- Conductor that takes 4000 A through the rear wall of a circuit breaker's pole case, into a plug-in cluster behind. Each pole has an upper and a lower one.
- Datum: the wall's inner face, y back; x from the bar's middle.
- Wall: 8 mm thick, window 100.6 × 30.6 mm, screw holes for M6 from behind at x ±58.5.
- In front, at y -12, the upper bar carries silver pads 100 mm wide, the lower one a copper braid of the same width.
- Closed contacts push back on the upper bar with 700 N.
- Behind the wall, a current transformer with a 101 × 31 mm window surrounds the lower bar.
- Cluster: blades grip 30 mm of thickness at y 53, and close in by 1.1 mm a side when empty. The fixed terminal begins at y 63.5.
- Plugging in takes about 170 N a bar.
- Chamber inside the wall: 142 mm wide, but only 131 mm between two moulded seats beside the lower bar.
- 7,200 a year, indoors.

Window, transformer and cluster all ask for a section of 100 × 30 mm. In copper that carries 4000 / 3000 = 1.3 A/mm².

Inside the wall the bar widens to 130 mm, which forms a shoulder 12 mm thick on each side. The contacts' 700 N press these shoulders on to the wall, so the screws don't carry them. The screws hold the bar against the 170 N of plugging in. Their M6 threads run through the whole shoulder; 12 mm is twice the screw's diameter, which soft copper needs.

The rear end lies at y 61: 8 mm past the blades' contact line and 2.5 mm short of the terminal. Its upper and lower edges have 1.5 mm lead-ins, as the empty cluster's blades stand 1.1 mm in the way; a square edge would scrape them as it lifts them.

The bar is sawn from copper, then shoulders and lead-ins are milled. Silver plating keeps the sliding faces conductive. Upper and lower bars are made alike, with a plain front face for pads or braid.

The part in FreeCAD (millimetres):

```python
"""Pole bar. The wall's inner face, the brief's y 0, lies at y = 244 here."""

import FreeCAD as App
import Part
from FreeCAD import Vector


def row(count, pitch, middle=0):
    return [middle + (k - (count - 1) / 2) * pitch for k in range(count)]


def both_halves(corners):
    """An outline from its right half."""
    return [*corners, *[(-x, y) for x, y in reversed(corners)]]


BAR_W = 100
BAR_T = 30
BAR_SCREW_X = row(2, 117)
WALL_Y = (244, 252)
BAR_Y, BAR_LEAD = (232, 305), 1.5

front, tip = BAR_Y
corners = both_halves([(65, front), (65, WALL_Y[0]), (BAR_W / 2, WALL_Y[0]), (BAR_W / 2, tip)])
points = [Vector(x, y, -BAR_T / 2) for x, y in corners]
bar = Part.Face(Part.makePolygon(points + points[:1])).extrude(Vector(0, 0, BAR_T))

tip_edges = [
    e for e in bar.Edges
    if abs(e.CenterOfMass.y - tip) < 1e-4 and abs(e.Length - BAR_W) < 1e-4
]
bar = bar.makeChamfer(BAR_LEAD, tip_edges)

for x in BAR_SCREW_X:
    bar = bar.cut(Part.makeCylinder(6 / 2, 1200, Vector(x, -600, 0), Vector(0, 1, 0)))

result = bar
Part.show(result)
```
